Each side of the robot stands on two rockers that swing about 3° on uneven floor. We need a small bracket on the frame's side wall to hold the rubber buffer that cushions the end of a swing; at one of its places it is also the steel stop itself.

Datum is the inner face of the side wall, 3 mm mild steel in a welded frame that is coated afterwards. The buffer is 20 mm in diameter, hangs down from the bracket with its axis 19 mm from the wall, and has an M6 stud 8 mm long. The rocker lands on the same level underside, 19 mm from the wall and 23 mm along it from the buffer's axis. Worst load is 2.3 kN upward there, with half the loaded robot on one wheel. At one place a cross wall stands 30 mm from the buffer's axis. We need 600 a year.

The underside has two jobs, a seat for the buffer and a landing for the rocker, so a flat plate does both. The frame is welded mild steel, so I use the same, S235, laser-cut and welded on before coating.

The plate is 8 mm thick, which gives the 8 mm stud a full thread; the M6 hole is tapped after welding, so heat and spatter don't spoil it. It is 60 long, 30 each side of the buffer's axis. That reaches past the landing point at 23 and just fits beside the cross wall. It stands 30 out from the side wall, 11 beyond the axis, so the 20 mm buffer is backed all over.

If only the nearest 30 mm of the root carries the landing, the stress is 2,300 × 19/(30 × 8²/6) = 137 MPa, under the steel's 235. The 3 mm side wall alone wouldn't hold, though. It ends in a free edge 45.5 below the plate, so the part above would take nearly all of the same moment, which gives 2,300 × 19/(30 × 3²/6) = 971 MPa, and still 486 if all 60 mm share it. So a 5 mm rib stands on the plate, over the landing point. It reaches 20 out from the wall and is welded to the plate, the wall and the wall's inward top flange, 57.5 above the plate. The rib alone carries the moment at 2,300 × 19/(5 × 20²/6) = 131 MPa. It is 57 high, so that the flange can't push the plate off its level, and the weld fills the gap. Its top corner is cut off by 4 to clear the flange's bend; even if the whole moment came up there, the 16 that are left would hold it at 2,300 × 19/(5 × 16²/6) = 205 MPa.

The plate's two free corners are rounded to 8. A second rib, 23 to the other side of the buffer's axis, keeps the shape symmetrical, so one part fits either side of the robot. Beside the cross wall only the buffer presses, and the ribs may end on the side wall, below its flange. The outer one stands 4.5 from the cross wall there, so it is welded on its inner face only.

CAD program (CadQuery, mm):

```python
"""Stop lug. The origin is on the buffer's axis, at the underside; z is up, and the side wall's inner face is at x = 19."""

import cadquery as cq

SIDES = (1, -1)
CORE_X = 225
FRAME_T, PLATE_T = 3, 8
LUG = (30, 60)
RIB, RIB_Y, RIB_CUT = (5, 20, 57), 23, 4  # thickness, reach from the wall and height; the cut corner clears the bend of the wall's top flange
ROCKER_X = 207
GIRDER_X = CORE_X - FRAME_T
LUG_X = ROCKER_X - PLATE_T / 2


def make_stop_lug():
    """The rocker lands under one rib, which carries the load past the thin wall to its top flange. The other rib lets the lug fit both sides."""
    (thick, reach, high), wall = RIB, GIRDER_X - LUG_X
    top = PLATE_T + high
    lug = (
        cq.Workplane("XY")
        .moveTo(wall - LUG[0] / 2, 0)
        .rect(*LUG)
        .extrude(PLATE_T)
        .edges("|Z and <X")
        .fillet(8)
    )
    for s in SIDES:
        rib = (
            cq.Workplane("XZ", origin=(0, s * RIB_Y, 0))
            .polyline([(wall - reach, PLATE_T), (wall, PLATE_T), (wall, top - RIB_CUT), (wall - RIB_CUT, top), (wall - reach, top)])
            .close()
            .extrude(thick / 2, both=True)
        )
        lug = lug.union(rib)
    return lug.faces("<Z").workplane(origin=(0, 0, 0)).hole(6)


result = make_stop_lug()
```
